This plate joins a vacuum chuck to the carriage of a linear axis. One a machine, 40 a year.

Datum is the chuck's centre, at the height of the carriage's top; x is the direction of travel. The carriage offers two narrow ledges, with M5 threads at y ±62 and x -60, -30 and 30. Between the ledges a fixed cover runs through, only 4 mm below the datum.

The chuck stands on four 14 mm posts with M5 threads, at x ±40 and y ±42. At x 12 and y 44 and 60 stand two threaded M4 pillars for a cable chain. A sensor plate is held against the rear edge, at y 68, by two M3 screws at x -21 and -9, 4 mm up.

Chuck and posts weigh 1.5 kg and accelerate at 6 m/s². Keep the plate light, since the axis moves it. Fine silicon dust is about.

The load is small: 1.5 kg at 6 m/s² is 9 N. What shapes the plate is access for its screws. I mill it from 6061-T6, 10 mm thick, which weighs about 0.5 kg.

The posts stand over the fixed cover, and their screws come from below. An M5 cap head is 5 mm high, and the cover is only 4 mm away, so a plain hole would make the heads scrape. Counterbores of 5.5 mm sink them fully and leave 4.5 mm of plate under each head.

Four 5.5 mm holes at x -60 and 30 fix the plate to the ledges; the middle pair of threads isn't needed.

The outline is 134 x 136 mm, centred on x -15, so the rear edge lies at y 68 for the sensor plate. Two M3 threads go 9 mm into that edge, which the thickness allows. Two through threads M4 take the chain's pillars.

CAD program (CadQuery, mm):

```python
"""Saddle."""

import cadquery as cq

PITCH = {3: 0.5, 4: 0.7, 5: 0.8, 6: 1, 8: 1.25, 10: 1.5, 12: 1.75, 16: 2}
CORE = {3: 2.5, 4: 3.3, 5: 4.2, 6: 5, 8: 6.8, 10: 8.5}
CLEAR = {3: 3.4, 4: 4.5, 5: 5.5, 6: 6.6, 8: 9, 10: 11}
SINK = {3: 6.5, 4: 8, 5: 9.5, 6: 11, 8: 14, 10: 18}
SWING_X = -260
REACH = 285
MODULE_W = 135
CARRIAGE_L = 130
CARRIAGE_HOME = 106
WING_Y = 62
WING_HOLES = (-45, -15, 45)
X_ORIGIN = -96
CHUCK_POSTS = (40, 42)
SADDLE_T = 10
CHUCK_OFFSET = SWING_X + REACH - X_ORIGIN - CARRIAGE_HOME
CHAIN_ARM_X = 12
CHAIN_ARM_FIX = (44, 60)

saddle_screws = [(x - CHUCK_OFFSET, y) for x in WING_HOLES[::2] for y in (-WING_Y, WING_Y)]
back = (-CHUCK_OFFSET, (MODULE_W + 1) / 2, 4)

saddle = (
    cq.Workplane("XY", origin=(-CHUCK_OFFSET, 0, 0))
    .box(CARRIAGE_L + 4, MODULE_W + 1, SADDLE_T, centered=(True, True, False))
    .edges("|Z")
    .fillet(4)
    .faces(">Z")
    .workplane(origin=(0, 0, SADDLE_T))
    .pushPoints(saddle_screws)
    .hole(CLEAR[5])
    .faces("<Z")
    .workplane(origin=(0, 0, 0))
    .rarray(2 * CHUCK_POSTS[0], 2 * CHUCK_POSTS[1], 2, 2)
    .cboreHole(CLEAR[5], SINK[5], 5.5)
)

# Blind threads; the tap drill goes three pitches further.
saddle = (
    saddle.faces(">Y")
    .workplane(origin=back)
    .pushPoints([(-6, 0), (6, 0)])
    .hole(3, 9)
    .faces(">Y")
    .workplane(origin=back)
    .pushPoints([(-6, 0), (6, 0)])
    .hole(CORE[3], 9 + 3 * PITCH[3])
)

saddle = (
    saddle.faces(">Z")
    .workplane(origin=(0, 0, SADDLE_T))
    .pushPoints([(CHAIN_ARM_X, y) for y in CHAIN_ARM_FIX])
    .hole(4)
)

result = saddle
```
